The rear of a robot's shell is open for service. This panel closes it and carries the operator's controls. Heights are from the floor, y from the centre line.

- Shell opening: y = ±268, over the shell's full height from 79 to 412. M5 nuts sit in the shell at y = ±282, heights 150, 245 and 340.
- A battery 200 wide, from 136 to 348 high, slides out through the panel. Below it a charging block, 130 wide, spans 96 to 126. A separate door covers the battery and fits round the block, on M5 screws at y = ±148, heights 150 and 340.
- A scanner 50 wide, centred at y = 197, projects rearward between 136 and 206.
- Six fittings for 22.3 holes reach 40 behind the panel. Switchgear fills that space up to 250. The robot's lifting table has a skirt that hangs 5.5 behind the panel, down to 355 when the table is lowered.
- A 66 mm speaker with screws 54 apart.
- 200 a year.

Everything here is an opening in one plane, so the hatch is a flat laser-cut sheet of 1.5 mm DC01, powder coated. It needs no bend, because six screws hold its sides to the shell.

It measures 588 × 331 mm and overlaps the opening by 26 mm at each side. The doorway is 272 × 260 mm. It clears the battery by 36 mm at each side and 6 mm above, and reaches down past the charging block. Four 6.4 mm holes beside it take self-clinching nuts for the door.

The scanner's port leaves 3 mm at its sides and top, and 5 mm below.

All six 22.3 mm holes have their centres between 290 and 333 mm, above the switchgear and below the skirt. The speaker sounds through 25 holes of 4 mm, which keep fingers off its cone.

The shell's screws get 6.6 mm holes for M5, which take up the scatter of a welded shell.

The model, in FreeCAD:

```python
"""Rear hatch, drawn flat: x here is the brief's y, y is the height from the floor, and z points rearward. It carries the wired fittings, whose harness ends in two plugs."""

import FreeCAD as App
import Part
from FreeCAD import Vector

SIDES = (-1, 1)  # left, right
CLEAR = {3: 3.4, 4: 4.5, 5: 5.5, 6: 6.6, 8: 9, 10: 11, 12: 13.5}  # ISO 273 clearance holes
SHELL_LOW, SHELL_HIGH = 79, 412
SHELL_T = 1.5
HATCH_Y = 294
HATCH_SCREWS = [(s * 282, z) for s in SIDES for z in (150, 245, 340)]
DOORWAY = (-136, 136, 94, 354)
DOOR_SCREWS = [(s * 148, z) for s in SIDES for z in (150, 340)]
CLINCH_HOLE = {4: 5.4, 5: 6.4}
PANEL_HOLE = 22.3
MAIN_SWITCH_AT, INLET_AT, SPEAKER_AT = (-190, 322), (-244, 322), (200, 282)  # on the hatch: x, y
START_AT, LAMP_AT, RELEASE_AT, SOCKET_AT = (178, 333), (212, 333), (246, 333), (251, 290)
FITTINGS = [START_AT, LAMP_AT, RELEASE_AT, SOCKET_AT, INLET_AT]
SPEAKER_HOLES = 54
GRILLE_D = 4
GRILLE_PITCH = 8
DECK_T = 8
DECK_Z = 128
DECK_TOP = DECK_Z + DECK_T
SCANNER_AT = (370, 197)
SCANNER_W = 50
SCANNER_H = 34
SCANNER_WINDOW_H = 32
SHELF_T = 4
SCANNER_Z = DECK_TOP + SHELF_T
SCANNER_PORT = (SCANNER_AT[1] - SCANNER_W / 2 - 3, SCANNER_AT[1] + SCANNER_W / 2 + 3, DECK_TOP - 5, SCANNER_Z + SCANNER_H + SCANNER_WINDOW_H + 3)  # in the hatch


def patch(x0, x1, y0, y1, radius):
    """A rounded rectangle between its four edges, as thick as the shell."""
    box = Part.makeBox(x1 - x0, y1 - y0, SHELL_T, Vector(x0, y0, 0))
    corners = [e for e in box.Edges if e.BoundBox.ZLength > SHELL_T / 2]
    return box.makeFillet(radius, corners)


def discs(d, places):
    return [Part.makeCylinder(d / 2, SHELL_T, Vector(x, y, 0)) for x, y in places]


def grid(center, pitch, count):
    """Places in a square grid around a centre."""
    offsets = [(i - (count - 1) / 2) * pitch for i in range(count)]
    return [(center[0] + dx, center[1] + dy) for dx in offsets for dy in offsets]


hatch = patch(-HATCH_Y, HATCH_Y, SHELL_LOW + 1, SHELL_HIGH - 1, 8)
openings = [patch(*DOORWAY, 6), patch(*SCANNER_PORT, 3)]
openings += discs(CLINCH_HOLE[5], DOOR_SCREWS)
openings += discs(GRILLE_D, grid(SPEAKER_AT, GRILLE_PITCH, 5))
openings += discs(CLEAR[4], grid(SPEAKER_AT, SPEAKER_HOLES, 2))
openings += discs(PANEL_HOLE, [MAIN_SWITCH_AT, *FITTINGS])
openings += discs(CLEAR[6], HATCH_SCREWS)

result = hatch.cut(openings)
Part.show(result)
```
